Quantity first: 1,000 a year, two to each machine. The part keeps a 15 mm wide toothed belt from running off a small motor pulley.

The pulley is 27.89 mm over its teeth, and the belt's back runs at 30.3 mm diameter. At each end of the teeth the pulley has a seat 24 mm in diameter and 1.5 mm long. Once the part is on, the pulley's edge beyond the seat is spread outward to 25 mm. The pulley turns at about 2,200 rpm in both directions, in a dry closed box. The belt only brushes the part; there is no other load. The box's side walls are 32 mm from the shaft's axis. The motor plate is nearer: its face lies 0.5 mm behind the ring on the motor's side, and its opening round the shaft is 36 mm wide.

All it has to do is stand higher than the belt and stay on its seat, so a flat ring is enough. It is laser-cut from 1.5 mm 5052-H32 sheet, which matches the seat's length and leaves nothing to machine.

The outside is 33 mm. That stands about 1.4 mm above the belt's back, so a belt that wanders meets a full side face and cannot climb over an edge.

The bore is 24.3 mm. The 0.3 mm of play lets the ring drop over the 24 mm seat as cut, and the pulley's edge, spread to 25 mm, still covers it by 0.2 mm where the ring sits furthest off centre. A much larger bore would lose that grip. The ring is the same on both faces, so it can't be fitted the wrong way round.

CAD program (build123d, mm):

```python
"""Motor pulley flange."""

from build123d import *

FLANGE_T = 1.5
MOTOR_FLANGE_D = 33
MOTOR_SEAT_D = 24
FLANGE_PLAY = 0.3


def sleeve(bore, outside, length, edge=0.2):
    with BuildPart() as ring:
        with BuildSketch():
            Circle(outside / 2)
            Circle(bore / 2, mode=Mode.SUBTRACT)
        extrude(amount=length)
        if edge:
            chamfer(ring.edges().filter_by(GeomType.CIRCLE), edge)
    return ring.part


MOTOR_PULLEY_FLANGE = (MOTOR_SEAT_D + FLANGE_PLAY, MOTOR_FLANGE_D, FLANGE_T)

result = sleeve(*MOTOR_PULLEY_FLANGE, edge=0)
```
